Design the seat that a child of one to three straddles on a rocking horse. Heights are from the floor; the other distances are from the horse's mid-length and centreline.

In front is the neck, an upright panel 18 mm thick on the centreline. Its rear edge has a notch 15.5 high, from 273 up, with its floor 96 ahead. A 6.5 hole crosses the neck 108 ahead, 280.5 up. At the rear, two level leg tops at height 273 are centred 45 to each side, 18 wide, from 76 to 160 behind. On top stands a backrest with a foot 114 x 15, centred 166.5 behind and leaning back 11 degrees. It takes 250 N rearward, 110 above the seat.

The seat carries 500 N. Bare legs rub on it, so nothing may stand proud. Parents assemble it with hand tools. 10,000 a year.

The notch fixes the thickness, so this is 15 mm plywood, routed and clear-lacquered. It widens from 80 at the nose to 140 for sitting, then runs back to 181 to carry the backrest.

A slot 18.5 wide and 25 long takes the neck, with a rounded mouth to lead it in and relieved corners at its floor. An M6 x 60 screw runs through one prong and the neck to a barrel nut in the other. Its head sits in a 10.5 counterbore, which leaves walls of only 2.25; a flat head avoids wedging them.

The backrest's 27.5 Nm acts on a 7.5 lever, or 1.2 kN on each of three M6 bolts. Their holes slant 11 degrees and are 28 apart. Each leg gets one bolt from above, its head in a counterbore 2 deep, and a blind dowel hole. Outer edges are rounded to 2.

The model, in OpenSCAD:

```openscad
/* Seat. Underside at z = 0. The neck's bolt passes clear through to a nut let into the left prong from below, and draws both prongs up. */

$fn = 96;

PLY = 15;  // cross boards, seat and backrest
PANEL = 18;  // runners, head and rear legs
EDGE = 2;  // radius of the edges that a child touches
BOLT_CLEAR = 6.5;  // its hole
BOLT_BORE = 12;  // diameter and depth of its counterbore
BOLT_SINK = 2;
TIP_ROOM = 2;  // holes run so far past a screw's tip
NUT = 10;
NUT_FOOT = 5;
NUT_BORE = NUT + 0.5;  // lets it be turned in its lacquered bore
NUT_FROM_TIP = 8;  // from the nut's axis to the screw's tip, so that the thread fills the nut
DOWEL = 6;
DOWEL_IN_FACE = 11;
DOWEL_ROOM = 0.5;
FACE_HOLE = DOWEL_IN_FACE + DOWEL_ROOM;
SEAT_NOSE = [40, -121];  // half width, y
SEAT_WAIST = [71, 55];
SEAT_TAIL = [67, 181];
SEAT_BOW = 400;
SEAT_CORNER = 7;
SEAT_BOLT_Y = 142;
JOINT_Y = -96;
JOINT_PLAY = 0.5;  // both slots are cut to the gauged sheet; paint and lacquer take up half the play
SLOT_MOUTH = 3;  // radius that leads the neck in
RELIEF = 2.25;  // dog-bone radius
RELIEF_SET = 1.5;  // its centre's distance from wall and floor
NECK_SCREW_Y = -108;
NECK_BORE = 10.5;
NECK_SCREW_LENGTH = 60;  // ISO 4762 M6
NECK_GRIP = 27;  // its flat head bears so far from the middle
LEG_X = 45;
LEG_DOWEL_Y = [202, 100];  // foot and top
BACK_Y = 166.5;
BACK_LEAN = 11;
BACK_BOLT_PITCH = 28;  // three bolts up the backrest's middle plane, with nuts in its rear face
LEFT = 1;
RIGHT = -1;
SIDES = [RIGHT, LEFT];

BOLT_GRIP = PLY - BOLT_SINK;

ARC_STEPS = 24;  // facets in each corner of the outline
eps = 0.01;

// Arc that rounds corner b of a convex, counterclockwise outline
function corner_arc(a, b, c, r) =
    let (
        heading = atan2(b.y - a.y, b.x - a.x),
        turn = (atan2(c.y - b.y, c.x - b.x) - heading + 360) % 360,
        start = heading - 90,
        middle = start + turn / 2,
        centre = b - r / cos(turn / 2) * [cos(middle), sin(middle)]
    )
    [for (i = [0 : ARC_STEPS])
        let (t = start + turn * i / ARC_STEPS)
        centre + r * [cos(t), sin(t)]];

// Clearance hole with a countersink at z = 0, counterbored where that lies under the face.
module countersink(diameter, head_bore, depth = PANEL) {
    r = diameter / 2;
    head_r = head_bore / 2;
    rotate_extrude()
        polygon([[0, -depth], [r, -depth], [r, r - head_r], [head_r, 0], [head_r, depth], [0, depth]]);
}

// A slot from its floor to a rounded mouth, with dog-bones in the floor's corners.
module halving(width, floor_y, mouth) {
    w = width / 2;
    translate([0, 0, -eps])
        linear_extrude(PLY + 2 * eps) {
            translate([-w, mouth - SLOT_MOUTH])
                square([width, floor_y - mouth + SLOT_MOUTH]);
            difference() {
                translate([-w - SLOT_MOUTH, mouth - SLOT_MOUTH])
                    square([width + 2 * SLOT_MOUTH, 2 * SLOT_MOUTH]);
                for (s = SIDES)
                    translate([s * (w + SLOT_MOUTH), mouth + SLOT_MOUTH])
                        circle(SLOT_MOUTH);
            }
            for (s = SIDES)
                translate([s * (w - RELIEF_SET), floor_y - RELIEF_SET])
                    circle(RELIEF);
        }
}

module outline() {
    half = [SEAT_NOSE, SEAT_WAIST, SEAT_TAIL];
    points = concat(half, [for (i = [2 : -1 : 0]) [-half[i].x, half[i].y]]);
    n = len(points);
    polygon([
        for (i = [0 : n - 1])
            let (r = i % 3 == 1 ? SEAT_BOW : SEAT_CORNER)
            each corner_arc(points[(i + n - 1) % n], points[i], points[(i + 1) % n], r)
    ]);
}

// The outline is convex, so a hull of inset layers rounds its upper and lower edges
module board() {
    hull()
        for (i = [0 : ARC_STEPS]) {
            a = 90 * i / ARC_STEPS;
            z = EDGE * (1 - sin(a));
            translate([0, 0, z])
                linear_extrude(PLY - 2 * z)
                    offset(delta = -EDGE * (1 - cos(a)))
                        outline();
        }
}

module bolt_holes() {
    for (s = SIDES)
        translate([s * LEG_X, SEAT_BOLT_Y, BOLT_GRIP])
            countersink(BOLT_CLEAR, BOLT_BORE);

    translate([0, BACK_Y, PLY])
        rotate([-BACK_LEAN, 0, 0])
            for (k = [-1 : 1])
                translate([k * BACK_BOLT_PITCH, 0, -BOLT_GRIP])
                    rotate([180, 0, 0])
                        countersink(BOLT_CLEAR, BOLT_BORE);
}

module dowel_holes() {
    for (s = SIDES)
        translate([s * LEG_X, LEG_DOWEL_Y[1], -eps])
            cylinder(h = FACE_HOLE + eps, d = DOWEL);
}

// Holes along the seat's middle plane, crossed by the blind bore of the barrel nut
module neck_screw() {
    nut_x = -NECK_GRIP + NECK_SCREW_LENGTH - NUT_FROM_TIP;

    translate([-NECK_GRIP, NECK_SCREW_Y, PLY / 2]) {
        rotate([0, -90, 0])
            cylinder(h = NECK_GRIP, d = NECK_BORE);
        translate([-eps, 0, 0])
            rotate([0, 90, 0])
                cylinder(h = NECK_SCREW_LENGTH + TIP_ROOM + eps, d = BOLT_CLEAR);
    }
    translate([nut_x, NECK_SCREW_Y, -eps])
        cylinder(h = PLY / 2 + NUT_FOOT + eps, d = NUT_BORE);
}

module seat() {
    difference() {
        board();
        halving(PANEL + JOINT_PLAY, JOINT_Y, SEAT_NOSE.y);
        bolt_holes();
        dowel_holes();
        neck_screw();
    }
}

seat();
```
